The latch on a glass inner door turns a plastic tongue a quarter turn, and the tongue needs something fixed to hook behind. That is your piece; it stands on the cabinet's front frame.

Datum: the latch's axis, on the frame's face. Shut, the tongue points sideways: 16 high, centred on the axis, its end 52 out and its outer face 21 from the frame. It swings in from above, and its turn is stopped elsewhere. Its outer face is bevelled below the axis, 1.8 deep at the lower edge, to lead it in. The seal pushes it outwards with about 8 N.

The frame has two M4 threads, 45 to the side, 28 and 42 below the axis. The pane's edge is 32 out. The closed outer door leaves room up to 55 out, at 23 from the frame.

It is warm and damp there, wiped with ethanol, and hot during sterilising. 2,000 a year.

The tongue arrives from above and pushes outwards, so the keeper is a bracket open at the top: a foot on the frame, a web below the tongue and a lip in front of it.

The lip's inner face is 21 mm from the frame, where the tongue's face runs. The lip covers the tongue's full 16 mm height, and the web stays 4 mm below it so that it never acts as the stop. A width of 16 mm, centred 45 out, leaves 5 mm to the pane and 2 mm to the outer door.

It is 2 mm stainless 304, laser cut and bent twice. At 8 N, acting up to 36 mm from the nearer screw, the stress there is 8 × 36 / (11.5 × 2² / 6) = 38 MPa, so the lip hardly moves and the seal keeps its squeeze. The lip's free corners have a 3 mm radius, as hands pass them. Two 4.5 mm holes take the screws.

The part in OpenSCAD (millimetres):

```openscad
// Keeper. x = 0 is its own middle, 45 mm out from the latch's axis;
// y = 0 is level with that axis, and z = 0 is the frame's face.

$fn = 96;

PLATE = 2;
GLASS_T = 5;
GLASS_Y = -6;
PAD_T = 1;
LEAF_Y = GLASS_Y - GLASS_T - PAD_T;
LATCH_Y = LEAF_Y - PLATE;
LATCH_H = 7;
KEEPER_HOLES = [-28, -42];
HOLE_D = 4.5;
WIDTH = 16;
TAIL_Y = -50;
LIP_Y = 8;
LIP_R = 3;         // corners of the lip
BEND_R = PLATE;    // inside radius of the bends
eps = 0.01;

lip = LATCH_H - LATCH_Y;

function arc(centre, r, start, end, steps = 24) =
    [for (i = [0:steps])
        let (a = start + (end - start) * i / steps)
        centre + r * [cos(a), sin(a)]];

// Side view of the bent sheet: y to the right, z up.
module section() {
    outer = BEND_R + PLATE;
    low = [LATCH_Y - BEND_R, PLATE + BEND_R];
    high = [LEAF_Y + BEND_R, lip - BEND_R];
    polygon(concat(
        [[TAIL_Y, 0]],
        arc(low, outer, -90, 0),
        arc(high, BEND_R, 180, 90),
        [[LIP_Y, lip], [LIP_Y, lip + PLATE]],
        arc(high, outer, 90, 180),
        arc(low, BEND_R, 0, -90),
        [[TAIL_Y, PLATE]]
    ));
}

// What a rounded corner of the lip loses, for the corner at +x.
module lip_corner() {
    translate([WIDTH / 2 - LIP_R, LIP_Y - LIP_R, lip - eps])
        linear_extrude(PLATE + 2 * eps)
            difference() {
                square(LIP_R + eps);
                circle(LIP_R);
            }
}

module holes(places, d, depth = 3) {
    for (y = places)
        translate([0, y, -eps])
            cylinder(d = d, h = depth + eps);
}

module keeper() {
    difference() {
        rotate([90, 0, 90])
            linear_extrude(WIDTH, center = true)
                section();
        lip_corner();
        mirror([1, 0, 0]) lip_corner();
        holes(KEEPER_HOLES, HOLE_D);
    }
}

keeper();
```
